A round key on the face of a toy transmitter passes the thumb's push to a switch on the board below. Heights are from the tip of the switch's plunger, which is 3.5 mm across with a 0.2 mm chamfer and moves 0.25 mm. The face plate lies from 1.9 to 3.5 mm and has an 11.5 mm hole. The board may sit 0.3 mm out of line with the face, and the key must still work freely. It must not fall out when the transmitter is turned over, and it should stand 2 to 3 mm proud. The next key's edge is 8.8 mm from this one's centre. Allow for a hard push of 30 N. Each transmitter has two, so 200,000 a year.

If the key were pressed on the plunger, the 0.3 mm error between board and face would use up the 0.25 mm of play round it and make it rub in the hole. So it floats: the hole guides it, and a flat foot just stands on the plunger. The foot is 4.7 mm across. It covers the plunger with the key 0.25 mm to one side and the board 0.3 mm to the other.

The cap is 11 mm across and stands 2.6 mm over the face, with a 2 mm rounded edge for the thumb. A 13.4 mm flange under the face keeps it in, with 0.3 mm of float.

It is moulded in ABS. The cap is hollow, with walls near 1 mm and a 1.5 mm top, and the foot has a 2 mm core, so that no thick lump leaves a deep sink mark on the visible face. A faint ring may still show, for the foot's wall is 1.4 mm where it meets the top, some 93% of the top's thickness, and the usual limit is about 60%. A core wide enough to cure that, 3 mm, would leave the plunger's 3.1 mm flat almost nothing to press on, so the mould must give the top of the cap a matt texture, which hides the ring. At 30 N the ring of contact on the plunger, about 4 mm², sees some 7 MPa, which ABS carries easily.

The model, in CadQuery:

```python
"""Large button."""

import math
import cadquery as cq

RIB_DRAFT = 0.6
TX_WALL, TX_FACE = 1.6, 13
BUTTON_DS = (11, 9, 9)
KEY_RISE = 2.6
TX_BOARD_Z = -7.5
TACT_H = 17
KEY_FOOT_D = 4.7
KEY_CORE_D = 2
KEY_FLOAT = 0.3
BUTTON_FLANGE = TX_FACE - TX_WALL - KEY_FLOAT - TX_BOARD_Z - TACT_H


def tan(degrees):
    return math.tan(math.radians(degrees))


def cone(r0, r1, z0, height):
    return cq.Workplane(obj=cq.Solid.makeCone(r0, r1, height, pnt=cq.Vector(0, 0, z0)))


def pillar(d, root, tip, draft=RIB_DRAFT):
    """A boss or core pin: d at its tip, with draft toward its root."""
    radii = (d / 2 + abs(tip - root) * tan(draft), d / 2)
    return cone(*(radii if root < tip else radii[::-1]), min(root, tip), abs(tip - root))


d = BUTTON_DS[0]

flange, top = BUTTON_FLANGE, TX_FACE + KEY_RISE - TX_BOARD_Z - TACT_H
rim = cq.Workplane("XY", origin=(0, 0, flange - 1)).circle(d / 2 + 1.2).extrude(1)

result = (
    pillar(d - 0.1, flange, top)
    .faces(">Z")
    .edges()
    .fillet(2)
    .union(rim)
    .cut(cone(d / 2 - 0.95, d / 2 - 1.05, flange - 1, top - flange - 0.5))
    .union(pillar(KEY_FOOT_D, top - 1, 0))
    .cut(pillar(KEY_CORE_D, 0, top - 1.5))
)
```
